The cam turns inside a thin ball bearing and makes it oval, by 0.3 mm out on one axis and 0.3 mm in on the other. Heights are from the bearing's rear face.

The bearing is 30.3 mm in the bore and 6.5 mm wide, and is pressed on from the front. Its cage spans 33.6 to 38.4 mm and must not escape to the rear. Its outer ring comes in to a radius of 19.35 mm on the short axis.

An 18 mm hub passes through the middle and may shift by 0.3 mm any way. A washer on it runs at +7 mm. Behind the cam, a coupling ring has its front face at -0.85 mm. Its two lugs are 4.98 mm wide and 1.7 mm high, reach from 9.7 to 12.2 mm off the axis, and slide by 0.3 mm each way. They drive the cam with up to 1.6 N m.

Keep the inertia under 4 kg mm². We can't grind anything that isn't round or flat. Yearly need: 4,000.

An oval that can't be ground must be finished by cutting, so the cam is 42CrMo4 bar, quenched and tempered beforehand. It is turned, then the oval is finish-milled. The mean diameter is 30.32 mm, for a press fit in the bearing.

A collar, 38 mm across and 0.8 mm thick, seats the bearing's inner ring and keeps the cage in. Its rim stays 0.35 mm inside the bore of the outer ring, so the two can't rub. A 24 mm boss at the front stands 0.5 mm beyond the bearing and meets the washer.

The 18.6 mm bore gives the hub its 0.3 mm. The lug slots lie on the short axis, where the bearing is unloaded. They reach 14 mm with R1.5 corners, which begin at 12.5 mm, just where a fully shifted lug ends.

Between the end walls the cam is hollowed to 28 mm. That removes about 1.45 kg mm² and leaves some 3.4.

CAD program (FreeCAD, mm):

```python
"""Cam. The major axis lies along x. The collar seats the bearing's inner ring and keeps its cage in."""

import FreeCAD as App
import Part
from FreeCAD import Vector

EDGE = 0.3  # chamfer of outside edges
DEFLECTION = 0.3  # of the bearing: out on the cam's major axis, in on its minor axis
CAM_D, CAM_W = 30.3, 6.5
CAM_GRIP = 0.02  # on the oval's mean diameter, the same for every cam
HOLLOW_D, HOLLOW_FROM, HOLLOW_TO = 28, 1.9, 5.7  # keeps the input's inertia down
BOSS_D, BOSS_H = 24, 0.5
COLLAR_D = 38
COLLAR_T = 0.8
HUB_D = 18
SLOT_W = 5
FLOAT = 0.3  # shaft offset that the coupling takes up
CAM_BORE = HUB_D + 2 * FLOAT
CAM_SLOT_DEPTH, CAM_SLOT_TO, CAM_SLOT_CORNER = 1.9, 14, 1.5


def top_edges(shape, z):
    """The edges that lie at height z."""
    return [e for e in shape.Edges
            if abs(e.BoundBox.ZMin - z) < 1e-3 and abs(e.BoundBox.ZMax - z) < 1e-3]


def rounded_block(width, length, height, corner, z):
    """A block centred on the z axis, standing on height z, with rounded upright edges."""
    block = Part.makeBox(width, length, height, Vector(-width / 2, -length / 2, z))
    return block.makeFillet(corner, [e for e in block.Edges if e.BoundBox.ZLength > height / 2])


r = (CAM_D + CAM_GRIP) / 2
oval = Part.Ellipse(Vector(0, 0, 0), r + DEFLECTION, r - DEFLECTION).toShape()
cam = Part.Face(Part.Wire([oval])).extrude(Vector(0, 0, CAM_W))
cam = cam.makeChamfer(EDGE, top_edges(cam, CAM_W))

boss = Part.makeCylinder(BOSS_D / 2, CAM_W + BOSS_H)
collar = Part.makeCylinder(COLLAR_D / 2, COLLAR_T, Vector(0, 0, -COLLAR_T))
cam = cam.fuse(boss).fuse(collar).removeSplitter()

# bore, with both rims chamfered
bore_r = CAM_BORE / 2
top = CAM_W + BOSS_H
cam = cam.cut(Part.makeCylinder(bore_r, COLLAR_T + top + 2, Vector(0, 0, -COLLAR_T - 1)))
cam = cam.cut(Part.makeCone(bore_r + EDGE, bore_r, EDGE, Vector(0, 0, -COLLAR_T)))
cam = cam.cut(Part.makeCone(bore_r, bore_r + EDGE, EDGE, Vector(0, 0, top - EDGE)))

cam = cam.cut(Part.makeCylinder(HOLLOW_D / 2, HOLLOW_TO - HOLLOW_FROM, Vector(0, 0, HOLLOW_FROM)))

# slots on the minor axis, where the bearing is unloaded
slots = rounded_block(SLOT_W, 2 * CAM_SLOT_TO, CAM_SLOT_DEPTH, CAM_SLOT_CORNER, -COLLAR_T)
cam = cam.cut(slots)

# their lead-in
lead_in = rounded_block(SLOT_W + 2 * EDGE, 2 * (CAM_SLOT_TO + EDGE), 2 * EDGE,
                        CAM_SLOT_CORNER + EDGE, -COLLAR_T - EDGE)
lead_in = lead_in.makeChamfer(EDGE, top_edges(lead_in, -COLLAR_T + EDGE))
cam = cam.cut(lead_in)

result = cam.removeSplitter()
Part.show(result)
```
